A vacuum hose comes down behind a robot's wrist to its gripper plate. A rigid pipe on the plate must meet it.

- Plate: G1/4 thread, 10 mm deep, facing up, with a flat round it for a 1.5 mm sealing washer.
- Hose: 8 mm outside, 6 mm bore. It ends in a bought push-in fitting: G1/8 thread 7 long, body 14 mm in diameter and 18 high, tightened by a key from inside. The hose enters from above, 62.5 mm over the plate. The fitting's top 2 mm must stay free for releasing the hose.
- The tool foot ends 32 mm in front of the pipe's axis.
- The hose sways at every cycle and packs may knock the pipe. The slim fitting shouldn't take the knocks.
- Air flow must not be throttled below the hose's bore.

One on each of 120 robots a year.

Everything lies on one axis, so this is a turned part in 6061, 20 mm in diameter and 57 mm tall above its seat.

The fitting sits in a well, 15 mm across and 14 deep, so the pipe's rim takes a knock before the fitting does. Its upper 4 mm stand out, which leaves the release ring within reach. With the washer that makes 1.5 + 57 + 4 = 62.5 mm, the height asked for. The G1/8 thread lies at the bottom of the well, and the key goes in through the fitting.

A 7 mm bore runs through to the plate, wider than the hose's 6 mm. It leaves a 2 mm wall at the stud's thread relief. The 9 mm stud stops short of the thread's end, so the shoulder closes on the washer. Two flats, 18 mm apart and 8 high at the foot, take a spanner.

The part in CadQuery (millimetres):

```python
"""Standpipe. Its origin lies on the axis at the shoulder, which the washer holds 1.5 mm above the plate."""

import cadquery as cq

G18, G14 = 9.73, 13.16  # ISO 228 pipe threads G1/8 and G1/4
PITCH = {3: 0.5, 4: 0.7, 5: 0.8, 6: 1, 8: 1.25, 12: 1.75, 16: 1.5, 20: 1.5, G18: 0.907, G14: 1.337}
TAP_DRILL = {3: 2.5, 4: 3.3, 5: 4.2, 6: 5, 8: 6.8, 12: 10.2, 16: 14.5, 20: 18.5, G18: 8.8, G14: 11.8}
DRILL_PAST = 3  # pitches of drilled hole below a blind thread
RELIEF = {8: (6, 2.5), 12: (9.4, 3.5), G18: (8.2, 2), G14: (11, 3)}  # thread reliefs: diameter, width
PORT_THREAD = 10
STAND_D, STAND_H, STAND_BORE, STAND_STUD, STAND_WELL, STAND_WELL_DEPTH = 20, 57, 7, 9, 15, 14
STEM_FLATS = 18
FLATS_L = 8


def drill_depth(d, thread):
    return round(thread + DRILL_PAST * PITCH[d])


def half_section(points):
    """The section of a turned piece, from its (diameter, z) corners."""
    return cq.Workplane("XZ").polyline([(d / 2, z) for d, z in points]).close()


def stud(d, shoulder, tip):
    """An outside thread, from its relief at the shoulder to its chamfered tip."""
    sign = 1 if tip > shoulder else -1
    root, width = RELIEF[d]
    edge = round((d - root) / 2, 1)
    return [(root, shoulder), (root, shoulder + sign * width), (d, shoulder + sign * width), (d, tip - sign * edge), (d - 2 * edge, tip)]


def with_bore(points, d):
    return [(d, points[0][1]), *points, (d, points[-1][1])]


def standpipe_profile():
    return [(STAND_D - 2, STAND_H), (STAND_D, STAND_H - 1), (STAND_D, 0), *stud(G14, 0, -STAND_STUD)]


def spanner_flats(across, start, length):
    return (
        cq.Workplane("XY", origin=(0, 0, start))
        .pushPoints([(0, side * across) for side in (-1, 1)])
        .rect(2 * across, across)
        .extrude(length)
    )


pipe = (
    half_section(with_bore(standpipe_profile(), STAND_BORE))
    .revolve(360, (0, 0, 0), (0, 1, 0))
    .faces(">Z")
    .workplane()
    .hole(STAND_WELL, STAND_WELL_DEPTH)
    .faces(">Z")
    .workplane(offset=-STAND_WELL_DEPTH)
    .hole(G18, PORT_THREAD)
    .faces(">Z")
    .workplane(offset=-STAND_WELL_DEPTH)
    .hole(TAP_DRILL[G18], drill_depth(G18, PORT_THREAD))
    .cut(spanner_flats(STEM_FLATS, 0, FLATS_L))
)

result = pipe
```
